This rod carries a piston at its lower end and drives a clamp's toggle at the other, in weld dust, with 3.2 kN of push and 2.9 kN of pull at 6 bar. Heights are from the piston's upper face, where the rod bears: below it lie a 19 mm thick hub with a 16 mm bore and a lock nut, 5/8-18 and 18 mm high; the joint in the hub must be airtight. Above, a coupling tapped 3/4-16, 29 mm deep, has its end face at 189.3 mm, with a 10.7 mm jam nut under it, and the fitter must be able to turn the rod to set its reach. A gland with seals for a 25.4 mm rod reaches up to 141.8 mm when the piston is fully back. Yearly need: 2,000.

The seals fix the 25.4 mm diameter and ask for a hard, smooth surface, so the rod is C45, turned, ground and hard chromed.

The main length is 173.3 mm between shoulders. The piston pushes on the lower shoulder. Below it a 15.875 mm journal fits the hub, with a groove 12.9 mm at the root for a 13 × 2 mm O-ring. The 16 mm bore squeezes that ring by 22%. The groove is also the weakest section, at 2.9 kN / 131 mm² = 22 MPa from the air. The tail is 40 mm long and passes 3 mm through the nut.

At the top a 38 mm stud puts 22 mm of thread into the coupling and leaves room for the jam nut. Two flats, 22.2 mm across and 11 mm long, take a spanner. They start at 162.3 mm, 20 mm above the gland at full return, so at work they never reach the seals. Both threads end in relief grooves.

The model, in CadQuery:

```python
"""Rod. Z = 0 is the shoulder that the piston bears on."""

from math import cos, radians, sin, sqrt
import cadquery as cq

BOLT = (15.875, 1.411)  # 5/8-18 UNF
ROD_THREAD = (19.05, 1.588)  # 3/4-16 UNF
CRANK = 41.275  # crank radius and the pivot's offset alike
PIVOT = (CRANK, 158.3)
WEDGE = 0.1  # the toggle's links are longer than the crank by this, which takes up play and presses the clamp's arm on its stop
LINK_L = CRANK + WEDGE
COUPLING_L = 60
LEAD = 1.2
TUBE_L = 138.1
CAP_H = 28.6
BLOCK_H = 42.9
TIE_HEAD = 6
SPIGOT_H = 6.35
ROD_D, ROD_STUD, STUD_IN, ROD_TAIL, ROD_FLATS = 25.4, 38, 22, 27, (22.2, 11)
JOURNAL_L, RELIEF_W, ROD_GROOVE = 13, 3.15, (12.9, 5, 2.65)
PISTON_L = 36.5
TUBE_Z = TIE_HEAD + CAP_H
BLOCK_Z = TUBE_Z + TUBE_L
HEAD_Z = BLOCK_Z + BLOCK_H
SWING = 86.5
PAST_CENTRE = 0.5
PIN_AT = (PIVOT[0] - CRANK * sin(radians(SWING)), PIVOT[1] + CRANK * cos(radians(SWING)))
SHAFT_Y = PIN_AT[1] - sqrt(LINK_L**2 - PIN_AT[0] ** 2)
TO_LOCK = PIVOT[1] + CRANK + PAST_CENTRE - SHAFT_Y
PISTON_Z = BLOCK_Z - SPIGOT_H - PISTON_L - TO_LOCK
COUPLING_Z = HEAD_Z + SHAFT_Y - COUPLING_L
ROD_L = COUPLING_Z + STUD_IN - ROD_STUD - PISTON_Z - PISTON_L  # between its shoulders


def groove(root, start, width, mouth):
    return (
        cq.Workplane("XY", origin=(0, 0, start))
        .circle(mouth / 2)
        .circle(root / 2)
        .extrude(width)
    )


def neck(thread):
    """The diameter of the relief behind a thread."""
    return round(thread[0] - 1.4 * thread[1], 1)


root, start, width = ROD_GROOVE
rod = (
    cq.Workplane("XY")
    .circle(ROD_D / 2)
    .extrude(ROD_L)
    .faces(">Z")
    .edges()
    .chamfer(LEAD)
    .faces(">Z")
    .workplane()
    .circle(ROD_THREAD[0] / 2)
    .extrude(ROD_STUD)
    .faces("<Z")
    .workplane()
    .circle(BOLT[0] / 2)
    .extrude(JOURNAL_L + ROD_TAIL)
    .faces("<Z or >Z")
    .edges()
    .chamfer(LEAD)
    .cut(groove(root, -start - width, width, ROD_D))
)
for thread, at in ((ROD_THREAD, ROD_L), (BOLT, -JOURNAL_L - RELIEF_W)):
    rod = rod.cut(groove(neck(thread), at, RELIEF_W, ROD_D))

flats = (
    cq.Workplane("XY", origin=(0, 0, ROD_L - ROD_FLATS[1]))
    .pushPoints([(side * (ROD_FLATS[0] + ROD_D) / 2, 0) for side in (1, -1)])
    .rect(ROD_D, ROD_D)
    .extrude(ROD_FLATS[1])
)

result = rod.cut(flats)
```
